An M5 countersunk screw pulls a thin steel tube, 22 mm outside and 19 mm inside, sideways against a seat. Something inside the tube must keep the screw from crushing it. The screw crosses the tube's axis at a right angle, 27.5 mm from the open end. Its 90° head is 11.2 mm across and must end flush with the tube's outside, 11 mm from the axis. Allow 3 kN of screw force. The piece goes in from the open end by hand; 400 are needed a year.

A solid plug fills the tube where the screw squeezes it. It is turned from 6061-T6 bar to 18.7 mm, which leaves 0.15 mm a side in the 19 mm bore, and it is 24 mm long, so the force spreads well past the head. One end has a 1 mm chamfer to start it into the tube.

A 5.5 mm cross hole at mid-length clears the M5. The head is deeper than the tube's wall, so its cone continues into the plug: 11.2 mm across at the tube's outside is still 7.9 mm across at the plug's surface, measured along the tube, and 6.7 mm the other way, where the plug curves off. Less the 5.5 mm hole, that leaves about 17.5 mm², seen along the screw. If that cone took all 3 kN, the pressure would be 3,000 / 17.5 mm² = 170 MPa, which this alloy bears: it yields at about 275 MPa. A plastic plug would creep there and let the screw go slack.

The part in build123d (millimetres):

```python
"""Tube core. The origin is where the screw crosses the tube's axis, 27.5 from the open end; z runs along the tube, away from that end, and the screw's head lies toward -y."""

from build123d import *

CLEAR = {2.5: 2.9, 3: 3.4, 4: 4.5, 5: 5.5}
SINK = {3: 6.8, 5: 11.2}  # countersinks for ISO 10642
TUBE_D = 22
CORE_D, CORE_L = 18.7, 24
CUT = Mode.SUBTRACT
LOW = (Align.CENTER, Align.CENTER, Align.MIN)
HIGH = (Align.CENTER, Align.CENTER, Align.MAX)


def across_y(y):
    """A plane at y whose points are (x, z); it faces -y."""
    return Plane.XZ.offset(-y)


def pins(plane, points, d, length, mode=Mode.ADD):
    """Cylinders that stand on the plane; a negative length goes into it."""
    with Locations(plane), Locations(*points):
        Cylinder(d / 2, abs(length), align=LOW if length > 0 else HIGH, mode=mode)


def holes(plane, points, d, length):
    pins(plane, points, d, length, CUT)


def sinks(plane, points, m, way=-1):
    with Locations(plane), Locations(*points), Locations(Rot(0 if way > 0 else 180, 0, 0)):
        Cone(SINK[m] / 2, 0, SINK[m] / 2, align=LOW, mode=CUT)


def core_profile():
    r, half = CORE_D / 2, CORE_L / 2
    return [(0, half), (r - 1, half), (r, half - 1), (r, -half), (0, -half)]


with BuildPart() as p:
    with BuildSketch(Plane.XZ):
        Polygon(*core_profile(), align=None)
    revolve(axis=Axis.Z)
    holes(across_y(-CORE_D), [(0, 0)], CLEAR[5], -2 * CORE_D)
    sinks(across_y(-TUBE_D / 2), [(0, 0)], 5)

result = p.part
```
